- Holds the fixed axle of a driven robot wheel down in its suspension arm, with no play when the motor reverses.
- Datum: the axle's centre, at the middle of the arm's width.
- Axle stub: 16 mm in diameter with flats above and below, 14 mm apart, and a 10 mm bore. It stands at most 15 kN across the flats.
- Arm: 40 mm wide, upper face 0.5 mm below the axle's centre, with a seat for the lower half of the stub. Four M4 threads, 10 mm deep, at ±19 mm along the arm and ±11 mm across it.
- The brake's back lies flush with the arm's outer side. A coil spring begins 51 mm behind the axle.
- Loads: 15 N m of motor torque both ways, 180 N along the axle, and 765 N at the tyre, 72 mm outboard, in a bump.
- 600 a year.

Play at the flats would turn each reversal into a knock, so the cap must squeeze the stub and never close on the arm. Its seat is 7 mm deep from the axle's centre and its lower face stops 0.5 mm above that centre, which leaves 1 mm to the arm.

The hollow stub then bears the whole preload. Four M4 screws at 2.5 N m give 4 x 2.5/(0.2 x 0.004) = 12.5 kN, under its limit. On flats 7.75 mm wide that resists 97 N m, against 15. Over the 40 mm length, one end would unload at 12.5 x 40/6 = 83 N m, against 55 in a bump.

The cap leaves 10 mm of metal over the flat. Between screws 38 mm apart it sees about 160 MPa, which 6061-T6 bears. It is milled from flat bar with the seat upward, 58 x 40 mm, and anodised.

CAD program (FreeCAD, mm):

```python
"""Axle clamp. It bears on the axle's flat, 1 mm clear of the arm.

Drawn upside down, with the origin at the axle's centre: -z points up on the robot.
"""

import FreeCAD as App
import Part
from FreeCAD import Vector

SIDES = (-1, 1)  # left, right
CLEAR = {3: 3.4, 4: 4.5, 5: 5.5, 6: 6.6, 8: 9}  # clearance holes by thread
AXLE_STUB = 16
AXLE_FLATS = 14
ARM_W = 40
CLAMP_L, CLAMP_Z, SEAT_W = 58, (-17, -0.5), AXLE_STUB + 0.2
CLAMP_SCREWS = [(a * 19, b * 11) for a in SIDES for b in SIDES]
CLAMP_THREAD = (4, 10, 13)  # size, thread and drilled depth; the hollow stub bears the screws' whole preload, so they are no larger


def rods(centres, d, low, high):
    """Round bars at the centres, to add as bosses or to cut as holes."""
    return [Part.makeCylinder(d / 2, high - low, Vector(x, y, low)) for x, y in centres]


low, high = CLAMP_Z
clamp = Part.makeBox(CLAMP_L, ARM_W, high - low, Vector(-CLAMP_L / 2, -ARM_W / 2, low))
clamp = clamp.makeFillet(3, [e for e in clamp.Edges if e.BoundBox.ZLength > 1])
seat = Part.makeBox(SEAT_W, ARM_W, AXLE_FLATS, Vector(-SEAT_W / 2, -ARM_W / 2, -AXLE_FLATS / 2))
clamp = clamp.cut(seat)
for rod in rods(CLAMP_SCREWS, CLEAR[CLAMP_THREAD[0]], *CLAMP_Z):
    clamp = clamp.cut(rod)

result = clamp.removeSplitter()
Part.show(result)
```
